In the bow of a small survey boat, a platform carries a 5 kg instrument, a satellite tracker and a cable connector. It rests on two 8 mm wide plastic rails at x = ±102 from the centreline; y is measured forward from its middle. Frames limit it at y = -158 and +118. The instrument is up to 90 mm wide, centred at x = 38, and is held by two 20 mm webbing straps at y = ±40 and by two upright 9 mm stops at y = ±86, each with a 50 mm wide tenon. The tracker is centred at (-55, 0), with M4 ears at y = ±55. The connector stands over the port rail, with screw holes at y = ±48. The payload weighs 50 N, more when the boat slams. Bilge air is damp. Three are needed a year.

Sealed 9 mm plywood is stiff for its weight, takes tenons and screws, and is routed flat without tooling. The board is 230 x 200 mm, so it overlaps both rails and stays clear of the frames. Four screws at y = ±65 hold it, and the connector's two screws also pass through into the port rail.

Strap slots are 7 mm wide and stand 90 mm apart inside, so the webbing pulls straight down the instrument's sides. Two mortises take the end stops.

Windows under instrument and tracker save weight. At the weakest line, x = 38, about 50 mm of width remains. The payload bends it with 50 × 64 × 140 / 204 = 2200 N mm, so stress is 2200 / (50 × 9² / 6) = 3.3 MPa. Even three times that in a slam is 10 MPa, moderate for plywood.

CAD program (FreeCAD, mm):

```python
"""Payload shelf."""

import FreeCAD as App
import Part
from FreeCAD import Vector

GLUE_LINE = 0.1  # between flat faces
PLY = 9
CUTTER_R = 3.2  # inside corners, for a router bit of 6
RAIL_X = 102
SHELF = (230, 200)
SHELF_SCREWS = [(x, y) for x in (-RAIL_X, RAIL_X) for y in (-65, 65)]
PAYLOAD_X, PAYLOAD_WIDTH = 38, 90  # between the straps' slots
PAYLOAD_STRAP_Y, PAYLOAD_STRAP_WIDTH = (-40, 40), 20
CLEAT_TENON = 50
CLEAT_Y = 86
TRACKER = {"size": (60, 96, 28), "at": [(-55, 0)], "ears": [(0, -55), (0, 55)], "terminals": {"antenna": (-16, 19)}}
DECK_SOCKET_EAR_Y = 48


def ears_of(*units):
    return [(x + dx, y + dy) for unit in units for x, y in unit["at"] for dx, dy in unit["ears"]]


SCREW_HOLE = 4.5
SOCKET_SCREWS = [(-RAIL_X, way * DECK_SOCKET_EAR_Y) for way in (-1, 1)]  # through the shelf into the port stringer


def rounded_plate(width, height, radius, x=0, y=0):
    box = Part.makeBox(width, height, PLY, Vector(x - width / 2, y - height / 2, 0))
    corners = [e for e in box.Edges if e.BoundBox.ZLength > PLY / 2]
    return box.makeFillet(radius, corners)


def slot_plate(length, width, x, y, rotation=0):
    r = width / 2
    c = length / 2 - r
    wire = Part.Wire([
        Part.LineSegment(Vector(-c, -r, 0), Vector(c, -r, 0)).toShape(),
        Part.Arc(Vector(c, -r, 0), Vector(c + r, 0, 0), Vector(c, r, 0)).toShape(),
        Part.LineSegment(Vector(c, r, 0), Vector(-c, r, 0)).toShape(),
        Part.Arc(Vector(-c, r, 0), Vector(-c - r, 0, 0), Vector(-c, -r, 0)).toShape(),
    ])
    solid = Part.Face(wire).extrude(Vector(0, 0, PLY))
    solid.rotate(Vector(0, 0, 0), Vector(0, 0, 1), rotation)
    solid.translate(Vector(x, y, 0))
    return solid


slot = 2 * CUTTER_R + 0.6
shelf = rounded_plate(*SHELF, 10)

cuts = [
    slot_plate(PAYLOAD_STRAP_WIDTH + slot, slot, PAYLOAD_X + side * (PAYLOAD_WIDTH + slot) / 2, y, rotation=90)
    for side in (-1, 1) for y in PAYLOAD_STRAP_Y
]
cuts += [slot_plate(CLEAT_TENON + PLY, PLY + GLUE_LINE, PAYLOAD_X, y) for y in (-CLEAT_Y, CLEAT_Y)]  # mortises
cuts.append(rounded_plate(PAYLOAD_WIDTH - 30, 2 * CLEAT_Y - 40, 10, PAYLOAD_X, 0))  # lightening
tracker_x, tracker_y = TRACKER["at"][0]
cuts.append(rounded_plate(44, 84, 10, tracker_x, tracker_y))  # lightening
cuts += [slot_plate(64, 20, tracker_x, tracker_y + dy) for dy in (-78, 78)]

cuts += [Part.makeCylinder(4 / 2, PLY, Vector(x, y, 0)) for x, y in SHELF_SCREWS + SOCKET_SCREWS]
cuts += [Part.makeCylinder(SCREW_HOLE / 2, PLY, Vector(x, y, 0)) for x, y in ears_of(TRACKER)]

result = shelf.cut(cuts)
Part.show(result)
```
